The winch in an underwater vehicle's cage slides sideways on two fixed rods to keep the tether in line. These bearings sit in the winch's two aluminium stands, one for each rod in each stand. We need 48 a year.

- Rod: 59.94 mm, hardened stainless.
- Seat: a 68 mm bore through a stand 50 mm thick. The flat outer face reaches at least 51 mm from the bore's axis and may be drilled and tapped.
- Travel: 172 mm each way from the middle, where the fixed bracket is 177 mm from the stand's outer face. The bearing is also the end stop.
- Load across the rod: 9 kN while sliding at 15 mm/s, 40 kN standing still.
- Sea water, no grease. It must be changed on board with hand tools.

Changing it on board rules out a press fit. I turn the body to 67.94 mm, which slides into the 68 mm seat, and hold it by a flange with two countersunk M6 screws on an 83 mm circle. Their heads lie flush, because the flange is also the buffer: at 5 mm thick it takes up exactly the difference between 177 and 172 mm. A diameter of 100 mm keeps it on the stand's face.

Phosphor bronze runs on hardened stainless in sea water. The bore is 60 mm, for 0.06 mm of play, and runs the full 55 mm through body and flange. Standing still, the bearing sees 40,000 / (60 × 54.5) = 12 MPa; sliding, under 3 MPa. The wall is only 4 mm, but the stand backs it all round.

Bare bronze in an aluminium seat won't do: in sea water the aluminium corrodes, and its salts can jam the body in its 0.06 mm gap, so that hand tools no longer shift it. Each bearing therefore goes in with non-hardening jointing compound on the body and the back of the flange, and none in the bore or the tapped holes. The screws go in with medium-strength thread locker, which keeps the sea out of their threads and still lets hand tools undo them. Both are needed again at every change on board, so they go with the spare bearings.

The part in build123d (millimetres):

```python
"""Guide bush."""

from build123d import *

UP = (0, 0, 1)
TOP = (Align.CENTER, Align.CENTER, Align.MAX)
CUT = Mode.SUBTRACT
CLEAR = {3: 3.4, 6: 6.6, 8: 9, 10: 11, 12: 13.5, 16: 17.5}  # ISO 273 clearance holes
SUNK = 2.24  # ISO 10642 head, in diameters
BUSH_PRESS = 0.08
PLAY = 0.06


def spot(x, y, z, way=UP):
    return Location(Plane((x, y, z), z_dir=way))


def ring(d, count, z=0, way=UP, start=0):
    return [Rot(0, 0, start + 360 * k / count) * spot(d / 2, 0, z, way) for k in range(count)]


def lift(spots, height):
    return [s * Pos(0, 0, height) for s in spots]


STAND_T = 50
GUIDE_D = 60
GUIDE_BUSH = 68
GUIDE_LIP = 5
GUIDE_FLANGE, GUIDE_SPOTS = 100, ring(83, 2)


def drill(spots, d, depth):
    with Locations(*spots):
        Cylinder(d / 2, depth, align=TOP, mode=CUT)


def countersink(spots, m, depth):
    d = SUNK * m
    drill(spots, CLEAR[m], depth)
    with Locations(*spots):
        Cone(CLEAR[m] / 2, d / 2, (d - CLEAR[m]) / 2, align=TOP, mode=CUT)


def turned(*profile):
    """Revolves a closed profile of (radius, z) about the z axis."""
    return revolve(Plane.XZ * Face(Wire.make_polygon(profile)), Axis.Z)


def flanged_bush(bore, d, length, lip_d, lip, press=BUSH_PRESS):
    """The lip lies above z = 0, the body below; a negative press makes the body smaller than its seat."""
    r = (d + press) / 2
    with BuildPart() as part:
        turned((bore / 2 + 0.5, lip), (lip_d / 2, lip), (lip_d / 2, 0), (r, 0), (r, 0.6 - length), (r - 0.6, -length), (bore / 2, -length), (bore / 2, lip - 0.5))
    return part.part


# Fit with non-hardening jointing compound on the body and the back of the flange, none in the bore or the tapped holes;
# the screws go in with medium-strength thread locker
with BuildPart() as part:
    add(flanged_bush(GUIDE_D, GUIDE_BUSH, STAND_T, GUIDE_FLANGE, GUIDE_LIP, -PLAY))
    countersink(lift(GUIDE_SPOTS, GUIDE_LIP), 6, GUIDE_LIP)

result = part.part
```
